Smoke and cloth scraps from a laser cutter's bed fall into a hopper, whose rear end this part closes. Measured from the machine's midline and the floor, the hopper's section is 360 mm to each side from 250 to 300 mm high, then widens evenly to 968 mm at 672 mm high. There it meets frame tubes whose inner faces stay at ±968 mm and whose tops are at 695 mm.

Two extraction pipes, 150 mm outside and 147 mm inside, leave rearward at ±170 mm, 488 mm high; each weighs 3 kg and is 560 mm long. Five 3 mm runners, 435 mm apart, cross the back at 695 mm and bring about 80 N from a conveyor belt. One per machine, 60 a year.

A flat sheet follows the hopper's section and goes on straight up between the frame tubes to 695 mm, where its top edge meets the five runners. Each brings about 16 N, which a sheet on edge, held along its sloping sides, carries easily.

It is 1.5 mm DC01, as thick as the pipes' walls, so both sides of the welded joint heat alike.

The two openings are 147 mm, the pipes' bore, and not 150. Each pipe then butts against the sheet and is welded round its outside, with no ledge inside to catch lint.

Outline and openings are laser-cut in one go. The piece needs no bends, and it is coated after welding.

The part in CadQuery (millimetres):

```python
"""Hopper back."""

import cadquery as cq

SHEET = 1.5


def grid(us, vs):
    return [(u, v) for u in us for v in vs]


def row(count, pitch, middle=0):
    return [middle + (k - (count - 1) / 2) * pitch for k in range(count)]


def both_sides(points):
    return [(-u, v) for u, v in reversed(points)] + list(points)


BASE_X = 1048
BASE_TOP = 695
WIDE_TUBE = 80
BAY_X = BASE_X - WIDE_TUBE
WELL_X = 360
WELL_ZS = (250, 300)
HOPPER_HALF = [(WELL_X, WELL_ZS[0]), (WELL_X, WELL_ZS[1]), (BAY_X, 672)]
EXHAUST_D, EXHAUSTS = 150, grid(row(2, 340), [488])

# XZ faces -y, so the sheet's thickness is extruded backwards
result = (
    cq.Workplane("XZ")
    .polyline(both_sides([*HOPPER_HALF, (BAY_X, BASE_TOP)]))
    .close()
    .pushPoints(EXHAUSTS)
    .circle(EXHAUST_D / 2 - SHEET)
    .extrude(-SHEET)
)
```
